- Base plate of a small two-wheel balancing robot. Both wheel drives hang under it and the rest of the frame stands on it.
- Datum: plate centre, x along the axle, y to the rear.
- Below: two bracket feet, 40 mm wide, reaching from x = ±44 to ±74. Their fixed M3 studs stand at x = ±51 and ±64.5, y = ±9.5, and take nuts on top.
- Above: four M3 posts, 5 mm across flats, at (±54, ±25.5), screwed on from below.
- Two six-wire leads pass upward near (-17, -23.5) and (-28, -23.5). Their plugs are 15.1 x 4.3 mm.
- Load: 27 N upward at each wheel, 99 mm from the centre.
- Room: x = ±80, y = ±40.
- Dry, indoor use; the price must be low.
- 1,000 a year.

Every feature is a through opening in a flat plate, so I laser-cut it from acrylic sheet with no tooling.

Thickness follows from the wheel load. With all the weight at mid-span the moment is 27 x 99 = 2,670 N·mm. A lead slot leaves 53 mm of width, so 5 mm sheet sees 12 MPa. In 3 mm sheet it would be 34 MPa, too much for a brittle plastic with cut edges.

The plate is 148 mm long, which ends it flush with the bracket feet. At 60 mm wide it keeps 3 mm of material outside the lead slots and 2.7 mm outside the post holes.

All twelve holes are 3.6 mm. The 0.6 mm of play lets four fixed studs enter together. Each lead slot is 28 x 7 mm, so a plug passes with its wires attached. Both leads use the left one; its mirror image lets either face lie up.

The part in build123d (millimetres):

```python
"""Motor deck."""

from build123d import *

M3_LOOSE = 3.6
BASE_L, BASE_W, BASE_T, BASE_R = 148, 60, 5, 5
POST_X, POST_Y = 54, 25.5
LEAD_SLOT_X, LEAD_SLOT_Y, LEAD_SLOT_L, LEAD_SLOT_W = 26, -23.5, 28, 7
SLOT_R = 2
BOLT_XS, BOLT_Y = (9.5, 23), 9.5
SIDES = (1, -1)
CORNERS = [(a * POST_X, b * POST_Y) for a in SIDES for b in SIDES]
BOLTS = [(s * (BASE_L / 2 - x), b * BOLT_Y) for s in SIDES for x in BOLT_XS for b in SIDES]

with BuildPart() as deck:
    with BuildSketch():
        RectangleRounded(BASE_L, BASE_W, BASE_R)
        with Locations(*CORNERS, *BOLTS):
            Circle(M3_LOOSE / 2, mode=Mode.SUBTRACT)
        with Locations(*[(s * LEAD_SLOT_X, LEAD_SLOT_Y) for s in SIDES]):
            RectangleRounded(LEAD_SLOT_L, LEAD_SLOT_W, SLOT_R, mode=Mode.SUBTRACT)
    extrude(amount=BASE_T)

result = deck.part
```
